First gear stage of a small battery toy, greased and closed in.

- It is driven by a motor with a knurled 2 mm shaft that ends 9.5 mm from the motor's front face, which is the datum. A boss round the shaft ends at 1.6 mm.
- It turns a wheel with 18 straight teeth, module 0.5, 20 degrees, 4 mm wide. The wheel's axis crosses at a right angle, 6.6 mm from the datum and 7 mm from the shaft's axis.
- One motor turn must move the wheel by one tooth.
- The motor gives 0.4 mN m at 4,800 rpm and 1.8 mN m stalled.
- When a child forces the toy's wheels, the gear teeth push along the shaft with up to 17 N.
- It must stay on the shaft without glue or a screw.
- 100,000 a year.

One tooth for each turn means a single-start worm with a lead of π x 0.5 = 1.57 mm. The wheel's pitch diameter is 18 x 0.5 = 9 mm, so at 7 mm between axes the worm's must be 5 mm. Over the crests it measures 6 mm.

Acetal suits the sliding contact and moulds the thread to size, so nothing is cut. The cavity splits along the axis, and a slide forms the bore.

The worm is 7.4 mm long and sits from 1.9 to 9.3 mm from the motor's face. That clears the boss by 0.3 mm and uses nearly all of the shaft, which gives the longest grip. The bore is 1.96 mm, a press fit on 2 mm, and the shaft's knurl bites into it. Under the thread, 0.92 mm of wall remains round the bore.

The model, in build123d:

```python
"""Worm. One start, right hand; a groove begins on +x at z = 0.
That is the end toward the motor, 1.9 mm from its front face; z runs toward the shaft's tip."""

from math import pi, radians, tan
from build123d import *

DRAFT = 0.6
MOTOR_SHAFT = (2, 9.5)
MODULE, PRESSURE, BACKLASH = 0.5, 20, 0.1
WORM_PITCH_D = 5
WORM_L = 7.4
WORM_LEAD, WORM_BORE = pi * MODULE, MOTOR_SHAFT[0] - 0.04
BASE = (Align.CENTER, Align.CENTER, Align.MIN)


def slope(height, draft=DRAFT):
    return abs(height) * tan(radians(draft))


def post(at, d, z0, z1, mode=Mode.ADD, draft=DRAFT):
    """A boss or hole of diameter d at z0, which narrows toward z1."""
    with Locations(Pos(*at, z0) * Rot(180 * (z1 < z0), 0, 0)):
        if draft:
            Cone(d / 2, d / 2 - slope(z1 - z0, draft), abs(z1 - z0), align=BASE, mode=mode)
        else:
            Cylinder(d / 2, abs(z1 - z0), align=BASE, mode=mode)


pitch_r = WORM_PITCH_D / 2
gap = [(r, (WORM_LEAD / 2 + BACKLASH) / 2 + (r - pitch_r) * tan(radians(PRESSURE))) for r in (pitch_r - 1.2 * MODULE, pitch_r + 1.2 * MODULE)]
with BuildPart() as groove:
    with BuildSketch(Plane.XZ):
        Polygon(*[(r, -h) for r, h in gap], *reversed(gap), align=None)
    sweep(path=Edge.make_helix(WORM_LEAD, WORM_LEAD, pitch_r), is_frenet=True)
with BuildPart() as worm:
    Cylinder(pitch_r + MODULE, WORM_L, align=BASE, rotation=(0, 0, 90))
    for k in range(-1, int(WORM_L / WORM_LEAD) + 2):
        add(Pos(0, 0, k * WORM_LEAD) * groove.part, mode=Mode.SUBTRACT)
    post((0, 0), WORM_BORE, 0, WORM_L, Mode.SUBTRACT, draft=0)

result = worm.part
```
